This toothed shaft brings 24.6 N m at 2,917 rpm into a helicopter gearbox that turns two rotors in opposite directions. Distances run outward from the mast axis.

- Its 12 teeth drive two facing straight bevel wheels at once: 35 teeth, module 2, 20 degrees, face 7.5 mm, outer cone distance 37 mm, cones meeting on the mast axis.
- 37 to 44 mm: ball bearing 15 x 28 x 7. It takes the thrust both ways.
- 46 to 51 mm: lip seal for a 15 mm shaft, with oil inside it.
- 52 to 86.2 mm: driving race, 12 mm bore, with a 4 mm keyway whose floor is 7.8 mm from the axis.
- 92 to 98 mm: ball bearing 8 x 19 x 6.

The shaft enters through a 32 mm bore, teeth first. The wheel hubs reach 16 mm from the mast axis. We need 15 a year.

Each mesh carries half the torque: 12.3 N m at a mean radius of 10.8 mm is 1,140 N. With a form factor of 0.255, the tooth root sees 1,140 / (7.5 x 1.8 x 0.255) = 330 MPa, twice a turn. That calls for hard teeth on a tough core, so the steel is 16MnCr5, case-hardened.

Teeth and shaft are one piece, turned from bar; the gaps are milled and the journals ground afterwards. The teeth are 27 mm across and pass the 32 mm bore. Grinding is done between centres, so both ends have a 60-degree centre hole, 3.35 mm across at the mouth with a 1.6 mm pilot, 3.5 mm deep in all. Without one the toothed end could not be held, and in a plain 90-degree cone a 60-degree centre would touch only with its point.

An 18 mm shoulder at 37 mm takes the outward thrust on the bearing, and a circlip groove at 44 mm holds the ring from behind. The 15 mm journal runs on under the seal. The 12 mm seat has a key slot 28 mm long and 2.5 mm deep. The 9.5 mm round left beneath it sees 24,600 / 168 = 146 MPa. The tail carries no torque and steps down to 8 mm.

The part in CadQuery (millimetres):

```python
"""Bevel pinion. The origin is on the mast axis, where the cones meet; the shaft runs outward along -z."""

import math
import cadquery as cq

SLIP = 0.02  # off the shaft of a spigot or a bonded seat
TIGHT = 0.01  # interference of a bearing ring or a pin in its seat
EDGE = 0.3  # lead-in of bores, and broken edge of turned pieces
REAR_FACES = (-104, -92)
MAIN_FACE = 20
MAIN_GEAR_X = -78
INPUT_KEY = (4, 28, 2.5)
HUB_WEB = 3
FREEWHEEL = (25, 32, 30)
HUB_LIP = (29, 1)
BEVEL_MODULE, BEVEL_PINION, BEVEL_WHEEL, BEVEL_FACE, BEVEL_TIP, BEVEL_ROOT = 2, 12, 35, 7.5, 1.6, 1.85
CONE = BEVEL_MODULE / 2 * math.hypot(BEVEL_PINION, BEVEL_WHEEL)
TOE = 1 - BEVEL_FACE / CONE
JOURNAL_D, INPUT_D, INPUT_SHOULDER, JOURNAL_END = 15, 12, 37, 52
BEARINGS = {"698": (8, 19, 6), "6902": (15, 28, 7)}


def half_tooth(teeth, module, r, pressure_angle=20):
    """Half the angle that an involute tooth takes up at radius r."""
    pressure = math.radians(pressure_angle)
    roll = math.acos(min(module * teeth / 2 * math.cos(pressure) / r, 1))
    return math.pi / 2 / teeth + math.tan(pressure) - pressure - math.tan(roll) + roll


def on_cone(teeth, share, height):
    """(r, distance behind the apex) on a bevel gear: share of the cone distance, height over the pitch cone at the heel."""
    sin = teeth * BEVEL_MODULE / 2 / CONE
    cos = math.sqrt(1 - sin * sin)
    return share * (CONE * sin + height * cos), share * (CONE * cos - height * sin)


def bevel_flank(teeth):
    """A gap's flank at the heel, root to tip: (half width, height over the pitch cone), by Tredgold's equivalent spur gear."""
    virtual = teeth * CONE / on_cone(teeth, 1, 0)[1]
    pitch = virtual * BEVEL_MODULE / 2
    heights = [-BEVEL_ROOT, -0.8, -0.4, 0, 0.5, 1, BEVEL_TIP, BEVEL_TIP + 0.4]
    angles = [math.pi / virtual - half_tooth(virtual, BEVEL_MODULE, pitch + h) for h in heights]
    flank = [((pitch + h) * math.sin(a), (pitch + h) * math.cos(a) - pitch) for h, a in zip(heights, angles)]
    return [(flank[0][0], -BEVEL_ROOT), *flank[1:]]


def bevel_gap(teeth):
    """One gap of a straight bevel gear whose apex is the origin and whose body lies toward -z."""
    wires = []
    for share in (TOE - 0.03, 1.03):
        left, right = [], []
        for w, h in bevel_flank(teeth):
            r, behind = on_cone(teeth, share, h)
            left.append(cq.Vector(r, w * share, -behind))
            right.append(cq.Vector(r, -w * share, -behind))
        wires.append(cq.Wire.assembleEdges([
            cq.Edge.makeSpline(left),
            cq.Edge.makeLine(left[-1], right[-1]),
            cq.Edge.makeSpline(right[::-1]),
            cq.Edge.makeLine(right[0], left[0]),
        ]))
    return cq.Solid.makeLoft(wires, True)


HUB_L = MAIN_FACE + HUB_WEB
HUB_TAIL = HUB_L - FREEWHEEL[2] - HUB_LIP[1]  # measured from MAIN_GEAR_X, positive toward the mast axis
CLIP_Z, CLIP_GROOVE, STEP_Z, TAIL_END = INPUT_SHOULDER + BEARINGS["6902"][2], 14.3, -MAIN_GEAR_X - HUB_TAIL, BEARINGS["698"][2] - REAR_FACES[1]  # groove DIN 471
JOURNAL_R, INPUT_R, TAIL_R = (JOURNAL_D + TIGHT) / 2, (INPUT_D - SLIP) / 2, (8 - SLIP) / 2
INPUT_KEY_X = -(JOURNAL_END + STEP_Z) / 2
CENTRE_HOLE = [(1.675, 0), (0.8, 1.516), (0.8, 3), (0, 3.5)]  # (r, depth): a 60-degree cone and its pilot


def bevel_pinion_section():
    r, end = JOURNAL_R, -TAIL_END
    toe, heel = [(on_cone(BEVEL_PINION, share, BEVEL_TIP)[0], -on_cone(BEVEL_PINION, share, BEVEL_TIP)[1]) for share in (TOE, 1)]
    # the journals are ground between centres
    return [
        *[(hole_r, toe[1] - depth) for hole_r, depth in reversed(CENTRE_HOLE)],
        toe, heel,
        (9, 1 - INPUT_SHOULDER), (9, -INPUT_SHOULDER), (r, -INPUT_SHOULDER),
        (r, -CLIP_Z), (CLIP_GROOVE / 2, -CLIP_Z), (CLIP_GROOVE / 2, -CLIP_Z - 1.1), (r, -CLIP_Z - 1.1),
        (r, 1 - JOURNAL_END), (r - EDGE, -JOURNAL_END), (INPUT_R, -JOURNAL_END),
        (INPUT_R, 0.5 - STEP_Z), (INPUT_R - 0.5, -STEP_Z), (TAIL_R, -STEP_Z),
        (TAIL_R, end + 0.5), (TAIL_R - 0.5, end),
        *[(hole_r, end + depth) for hole_r, depth in CENTRE_HOLE],
    ]


def make_bevel_pinion():
    pinion = cq.Workplane("XZ").polyline(bevel_pinion_section()).close().revolve(360, (0, 0, 0), (0, 1, 0))

    gap = bevel_gap(BEVEL_PINION)
    for k in range(BEVEL_PINION):
        pinion = pinion.cut(cq.Workplane(obj=gap.rotate(cq.Vector(0, 0, 0), cq.Vector(0, 0, 1), 360 * k / BEVEL_PINION)))

    width, length, depth = INPUT_KEY
    key_seat = (
        cq.Workplane("YZ", origin=(INPUT_D / 2 - depth, 0, INPUT_KEY_X))
        .slot2D(length, width, 90)
        .extrude(INPUT_D / 2 + depth)
    )
    return pinion.cut(key_seat)


result = make_bevel_pinion()
```
